This bar lies across the front of a hanging robot's square spine and holds a fan far out on the left and one edge of a loudspeaker on the right. Positions count from the spine's centre, right positive, and all the M3 fixings lie on one level line: fan corner at -380.25, a front stay at -20.5 and -12.5, the spine itself at 0, and the loudspeaker at 269. The fan weighs 49 g with its centre at -411. The loudspeaker weighs 168 g, and another bar shares it. A neighbouring bar's top edge runs 4.65 mm below the fixing line. The robot turns and jerks, and the fan should not wag visibly. One per year.

The long reach to the fan is what matters: 390 mm from the nearest fixing, with the mass thrown front to back whenever the robot turns. A flat strip 3 mm thick would be limp in that direction and sway at roughly 6 Hz. An 11.1 mm angle, also 3 mm thick, has over fifteen times the stiffness there and brings the figure to roughly 20 Hz, while the bar still weighs only about 0.1 kg.

The upright leg lies flat on the spine. The other leg runs forward along its top, out of the neighbouring bar's way. The holes sit 4 mm above the lower edge, which clears that bar by 0.65 mm and leaves room for a 5.6 mm screw head under the top leg.

It is aluminium, sawn to 660 mm from stock, with five 3.4 mm holes drilled in a jig. The ends stop 5 to 6 mm past the last holes.

The part in build123d (millimetres):

```python
"""Equipment bar, drawn standing on its left end: z = 0 lies 386.25 mm left of the spine's centre and z runs right, x forward and y down."""

from typing import NamedTuple
from build123d import *

RIGHT, BACK, UP = Vector(1, 0, 0), Vector(0, 1, 0), Vector(0, 0, 1)
ABOVE = (Align.CENTER, Align.CENTER, Align.MIN)
FLAT = 3
CLEAR = {2: 2.4, 2.5: 2.9, 3: 3.4, 4: 4.5, 6: 6.6}  # ISO 273 clearance holes
TOP_BAR, TOP_Z, TOP_EDGE = 11.112, 1713, 4
MID_Z = 1598
LOW_Z = 1522
STERNUM_X = -16.5
STERNUM_BOLTS = [(STERNUM_X - 4, TOP_Z), (STERNUM_X + 4, TOP_Z), (STERNUM_X, MID_Z), (STERNUM_X, LOW_Z)]
FAN_PITCH = 61.5
OUTER_FAN = (-411, TOP_Z - FAN_PITCH / 2)
SPEAKER_X = 293
SPEAKER_HOLES = (48, TOP_Z - MID_Z)
SPEAKER_BOLT_X = SPEAKER_X - SPEAKER_HOLES[0] / 2


class Drilled(NamedTuple):
    """A hole in a bar: its place along the bar, its size, its place across, and its axis; with a side (1 or -1), in that wall only."""
    at: float
    d: float = CLEAR[3]
    across: float = 0
    along: str = "X"
    side: int = 0
    tapped: bool = False


class Bar(NamedTuple):
    section: dict
    start: float
    end: float
    holes: list

    @property
    def length(self):
        return self.end - self.start


def angle(w, h, wall):
    return {"type": "angle", "w": w, "h": h, "wall": wall}


FAN_BOLT_X = OUTER_FAN[0] + FAN_PITCH / 2
EQUIPMENT_BAR = Bar(angle(TOP_BAR, TOP_BAR, FLAT), FAN_BOLT_X - 6, SPEAKER_BOLT_X + 5,
                    [Drilled(x, across=TOP_BAR - TOP_EDGE) for x in (FAN_BOLT_X, *(x for x, z in STERNUM_BOLTS[:2]), 0, SPEAKER_BOLT_X)])


def section_of(bar):
    """The stock section of a bar. An angle has its corner on the axis."""
    s = bar.section
    with BuildSketch() as section:
        if s["type"] == "tube":
            Circle(s["d"] / 2)
            Circle(s["d"] / 2 - s["wall"], mode=Mode.SUBTRACT)
        elif s["type"] == "angle":
            Rectangle(s["w"], s["wall"], align=Align.MIN)
            Rectangle(s["wall"], s["h"], align=Align.MIN)
        elif s["type"] == "box":
            RectangleRounded(s["w"], s["h"], s["r"])
            Rectangle(s["w"] - 2 * s["wall"], s["h"] - 2 * s["wall"], mode=Mode.SUBTRACT)
        else:
            Rectangle(s["w"], s["h"])
    return section.sketch


bar = EQUIPMENT_BAR

with BuildPart() as piece:
    extrude(section_of(bar), amount=bar.length, dir=UP)
    for hole in bar.holes:
        z = hole.at - bar.start
        at, axis = ((0, hole.across, z), RIGHT) if hole.along == "X" else ((hole.across, 0, z), BACK)
        with Locations(Plane(at, UP, axis * (hole.side or 1))):
            if hole.side:
                Cylinder(hole.d / 2, bar.section["h"], align=ABOVE, mode=Mode.SUBTRACT)
            else:
                Hole(hole.d / 2)

result = piece.part
```
